Half of an insulating shell round one high-voltage coil. Two face each other, one from each end of the coil. Sizes are from the coil's centre.

- Coil: 302 mm along x, 368 mm along y, 400 mm high, with 82 mm corner radii centred at x ±69, y ±102.
- Spacer sticks, 6 mm thick, stand on the coil's x faces at y 0 and ±60. The shell bears on them, and oil rises behind it.
- Outside, flat insulating boards press on the shell at x = 160 and cover its whole flat face.
- Leads leave the coil's front within 38 mm of its centre and must stay free.
- Flat boards limit the room at y ±195.
- Surroundings: mineral oil at up to 100 °C, after vacuum drying. The next phase is 33 kV away, with 170 kV impulses.
- Yearly need: 1,800.

This shell has to follow a rounded coil at an even distance, in a material that insulates under hot oil. Pressboard 3 mm thick does that, and it just fills the space between the sticks at 157 mm and the boards at 160 mm.

At 1,800 a year a steel-rule die pays for itself. The flat blank is then bent hot over a form. Four bends of 28° give a flat face and two facets at each side, instead of a full curve. Each facet is tangent to the same circle, so the duct stays between 6 and about 9 mm wide round the corner. The bends have a 24 mm inside radius, eight times the thickness.

The shell stops about 100 mm from the coil's centre line, well clear of the leads. Its outermost edges reach y ±190, inside the boards.

Holes of 14 mm in the last facets let oil into the duct at mid-height. Two more are in the flat face, at y ±104, but the boards cover them. They pass no oil, and can be left out of the die.

The part in FreeCAD (millimetres):

```python
"""Phase wrap."""

import math
import FreeCAD as App
import Part
from FreeCAD import Vector

BOTH = (-1, 1)
COIL_H = 400
COIL_FLAT = 138
HV_OUT = (67, 11, 204)
HV_TAP = (78, 4, 204)
STICK_T = 6
WRAP_T, WRAP_FACET, WRAP_R, WRAP_HOLE, WRAP_HOLE_Y = 3, 28, 24, 14, 104
COIL_R = HV_TAP[0] + HV_TAP[1]


def polar(radius, degrees):
    """The vector of this length at this angle from x."""
    angle = math.radians(degrees)
    return Vector(radius * math.cos(angle), radius * math.sin(angle), 0)


reach, facet = COIL_R + STICK_T + WRAP_T / 2, math.radians(WRAP_FACET)
corner = reach / math.cos(facet / 2)
centres = {s: Vector(COIL_FLAT / 2, s * HV_OUT[2] / 2, 0) for s in BOTH}


def folded(offset):
    """The edges of one side of the folded sheet, at an offset from its centre line, from -y to +y."""
    radius = WRAP_R + WRAP_T / 2
    ends = [centres[s] + polar(corner, s * 2.5 * WRAP_FACET) + polar(offset, s * 2 * WRAP_FACET) for s in BOTH]
    edges, last = [], ends[0]
    for s, k in ((-1, 1.5), (-1, 0.5), (1, 0.5), (1, 1.5)):
        way = s * k * WRAP_FACET
        middle = centres[s] + polar(corner - radius / math.cos(facet / 2), way)
        a, b, c = [middle + polar(radius + offset, way + turn * WRAP_FACET / 2) for turn in (-1, 0, 1)]
        edges += [Part.LineSegment(last, a).toShape(), Part.Arc(a, b, c).toShape()]
        last = c
    edges.append(Part.LineSegment(last, ends[1]).toShape())
    return edges, ends


inner, inner_ends = folded(-WRAP_T / 2)
outer, outer_ends = folded(WRAP_T / 2)
first_cap = Part.LineSegment(inner_ends[0], outer_ends[0]).toShape()
last_cap = Part.LineSegment(outer_ends[1], inner_ends[1]).toShape()
section = Part.Face(Part.Wire(outer + [last_cap] + inner[::-1] + [first_cap]))
section.translate(Vector(0, 0, -COIL_H / 2))
wrap = section.extrude(Vector(0, 0, COIL_H))

holes = []
for s in BOTH:  # oil holes in the last facets
    way = polar(1, s * 2 * WRAP_FACET)
    holes.append(Part.makeCylinder(WRAP_HOLE / 2, 2 * WRAP_T, centres[s] + way * (reach - WRAP_T), way))
for s in BOTH:
    start = Vector(COIL_FLAT / 2 + reach - WRAP_T, s * WRAP_HOLE_Y, 0)
    holes.append(Part.makeCylinder(WRAP_HOLE / 2, 2 * WRAP_T, start, Vector(1, 0, 0)))

result = wrap.cut(holes)
Part.show(result)
```
